The station's earth conductor has to be bolted to our transformer tank, low on each end wall. Design the terminal it is bolted to.

Measure from the outer face of the wall, which is 2.5 mm steel with a 16.3 mm hole. Behind it is oil, with 30 mm free before anything inside. The customer's strip or lug, up to 6 mm thick, is held by an M10 x 20 bolt with one 2 mm washer under the strip and one under the head. The bolt must also tighten with no strip in place. The washers are 20 mm across.

On one end a drain outlet, 35 mm in diameter and 18 mm high, stands 31 mm to the side, and the strip must be able to pass over it, beside its plug. The plug is 27 mm across, sits in the middle of the outlet and stands 31.5 mm off the wall.

No oil may reach the thread, even when the bolt is out. Outdoor service, oil up to 100 °C. Quantity: 800 a year, two per tank.

Oil stands behind the wall, so the hole is blind and the terminal one solid piece, turned from S235 and welded in.

The body is 20 mm in diameter, like the washers, and its face stands 18 mm off the wall. On its washer the strip then lies at 20 mm and clears the drain outlet's rim by 2. It can't cross the plug, whose edge is 31 - 13.5 = 17.5 mm to the side of the bolt's axis. A strip 30 mm wide that runs straight up or down passes it with 2.5 mm to spare.

With no strip the bolt reaches 20 - 4 = 16 mm in, so the M10 thread is 18.5 deep. Under a 6 mm strip 10 mm stay engaged, one diameter. With the tap's run-out and the drill's point the hole is 25.6 mm deep, more than the outer body has. So the spigot does more than centre the part in the wall: 16 mm in diameter and 11 long, it reaches 8.5 mm into the oil and leaves 3.4 mm of steel beyond the drill's point.

The thread is tapped after welding, which keeps spatter out of it. Both ends have 0.5 mm chamfers.

The model, in OpenSCAD:

```openscad
// Earth boss.

$fn = 96;

PITCH = 1.5;        // M10
EDGE_BREAK = 0.5;
TAP_DRILL = 8.5;    // M10
DRILL_POINT = 0.3;  // of the diameter, at 118 degrees
EARTH_D = 20;
EARTH_L = 18;
// its blind M10 hole reaches through the wall; the bolt takes a strip up to 6 thick
EARTH_SPIGOT_D = 16;
EARTH_SPIGOT_L = 11;
EARTH_TAP = 18.5;
THREAD_D = 10;
eps = 0.01;

// Turned boss on its spigot, with both end rims chamfered.
module boss() {
    rotate_extrude()
        polygon([
            [0, -EARTH_SPIGOT_L],
            [EARTH_SPIGOT_D / 2 - EDGE_BREAK, -EARTH_SPIGOT_L],
            [EARTH_SPIGOT_D / 2, -EARTH_SPIGOT_L + EDGE_BREAK],
            [EARTH_SPIGOT_D / 2, 0],
            [EARTH_D / 2, 0],
            [EARTH_D / 2, EARTH_L - EDGE_BREAK],
            [EARTH_D / 2 - EDGE_BREAK, EARTH_L],
            [0, EARTH_L]
        ]);
}

// A tapped hole from z down to end, drilled three pitches deeper.
module blind_thread(d, z, end) {
    drill_end = end - 3 * PITCH;
    rotate_extrude()
        polygon([
            [0, drill_end - DRILL_POINT * TAP_DRILL],
            [TAP_DRILL / 2, drill_end],
            [TAP_DRILL / 2, end],
            [d / 2, end],
            [d / 2, z + eps],
            [0, z + eps]
        ]);
}

difference() {
    boss();
    blind_thread(THREAD_D, EARTH_L, EARTH_L - EARTH_TAP);
}
```
